This is the centre of a small track wheel: it holds two ball bearings in line and centres two thin discs.

Zero is the wheel's inboard face. The discs lie from 0 to 2 mm and from 19 to 21 mm, each with an 11 mm bore. Three separate stand-offs hold them apart, and they alone must set that gap. Their nearest corners are 7.1 mm from the axis.

The bearings are 9 mm in outside diameter and 3 mm wide, with a flange 10.2 mm across and 0.6 mm thick at the outer end. The flanges' outer faces are flush with the discs' outer faces. The bearings must stay put without glue or clips. Weight, side scrub and track pull load a bearing with up to about 75 N. Indoors; 8,000 a year.

Two bearings in one hub run freely only if their seats share an axis, so I make a single bore right through, drilled and reamed in one chucking. At 8.99 mm it gives a light press fit, and the flanges stop on the hub's ends. The tolerance 9 M7 does not ensure that fit: it lets the bore reach 9.000 mm, and a bearing may measure only 8.992 mm, which leaves it 0.008 mm loose, free to creep or drop out. So I set the bore's limits at 8.985 and 8.991 mm, which give every bearing 0.001 to 0.015 mm of grip. Reaming alone will not reliably hold those 0.006 mm, so the bore is reamed slightly small and then honed to size right through, which keeps both seats on one axis. With both flanges outside, the length is 21 - 2 × 0.6 = 19.8 mm.

The hub is turned from free-cutting stainless 303. It needs no plating, which would alter the bore.

At each end a 10.97 mm pilot, 1.5 mm long, centres a disc and leaves a 1 mm wall round the bearing. Between the pilots the hub is 13 mm across. That stiffens the bore and still clears the stand-offs' corners by 0.6 mm.

This middle part is 16.8 mm long in a 17 mm gap. The 0.1 mm at each disc ensures that the stand-offs set the spacing. The bore and the pilots have 0.3 mm chamfers at the hub's ends for assembly.

The part in build123d (millimetres):

```python
"""Wheel hub. Its bore is the seat of two MF95ZZ bearings, whose flanges stop on its ends.

z = 0 is the hub's inboard end, 0.6 mm outboard of the wheel's inboard face.
"""

from build123d import *

LEAD_IN = 0.3
DISC_T = 2
WHEEL_GAP = 17
WHEEL_W = WHEEL_GAP + 2 * DISC_T
FLANGE_T = 0.6
WHEEL_HUB_D, BEARING_SEAT_D = 13, 8.99  # the seat is honed to 8.985-8.991, for a light press fit on every bearing, which 9 M7 is too wide to ensure
PILOT_D = 10.97
SHOULDER_PLAY = 0.1  # to each disc, so that the spacers alone set the gap
WHEEL_HUB_L = WHEEL_W - 2 * FLANGE_T
PILOT_L = DISC_T - FLANGE_T + SHOULDER_PLAY
ABOVE = (Align.CENTER, Align.CENTER, Align.MIN)

with BuildPart() as hub:
    Cylinder(PILOT_D / 2, WHEEL_HUB_L, align=ABOVE)
    Hole(BEARING_SEAT_D / 2)
    chamfer(hub.edges().filter_by(GeomType.CIRCLE), LEAD_IN)
    with BuildSketch(Plane.XY.offset(PILOT_L)):
        Circle(WHEEL_HUB_D / 2)
        Circle(PILOT_D / 2, mode=Mode.SUBTRACT)
    extrude(amount=WHEEL_HUB_L - 2 * PILOT_L)

result = hub.part
```
